The inlet manifold of an oil mist collector is a horizontal steel tube, 504 mm outside and 2 mm thick, which needs a bolting face at each end. One end takes the customer's 500 mm duct, the other a blanking plate on a rubber gasket. Both are held by twelve M10 bolts or studs on a 551 circle about the tube's axis, with the holes straddling the vertical and horizontal axes. The piece sits flush with the tube's end. Inside, pressure can fall 4.7 kPa below that of the hall, and the air carries oil. With 60 collectors a year, 120 are needed.

Suction on the blanked end is 4,700 x 0.196 m² = 920 N. It presses the plate onto the gasket and puts no pull on the studs, so strength isn't the issue. The face has to stay flat and leave room for weld and nuts.

I use a flat ring of 6 mm S235, laser cut in one pass with its holes. The bore is 504.2, just enough to slip over the tube for welding. The twelve holes are 11.5, which gives M10 bolts 1.5 mm of play to meet a site-built duct.

At 590 outside, nearly 14 mm of metal remains beyond each hole. Inward, the corners of an M10 nut stay about 14 mm from the tube, clear of the weld. The ring is powder coated together with the manifold.

The model, in FreeCAD:

```python
"""Duct flange. Flat flange for a 500 duct."""

import math

import FreeCAD as App
import Part
from FreeCAD import Vector

WELD_PLAY = 0.2  # of a spigot or tab in the hole that places it for welding
LIGHT_SHEET = 2
DUCT_D = 500
DUCT_R = DUCT_D / 2 + LIGHT_SHEET
DUCT_FLANGE_D, DUCT_FLANGE_T, DUCT_CIRCLE = 590, 6, 551
DUCT_BOLTS = 12
DUCT_HOLE = 11.5
outside = DUCT_FLANGE_D
bore = 2 * DUCT_R + WELD_PLAY
h = DUCT_FLANGE_T
circle = DUCT_CIRCLE
count = DUCT_BOLTS
hole = DUCT_HOLE

cutters = [Part.makeCylinder(bore / 2, h + 2, Vector(0, 0, -1))]
for i in range(count):
    angle = math.radians(180 / count + i * 360 / count)
    x = circle / 2 * math.cos(angle)
    y = circle / 2 * math.sin(angle)
    cutters.append(Part.makeCylinder(hole / 2, h + 2, Vector(x, y, -1)))

result = Part.makeCylinder(outside / 2, h).cut(cutters)
Part.show(result)
```
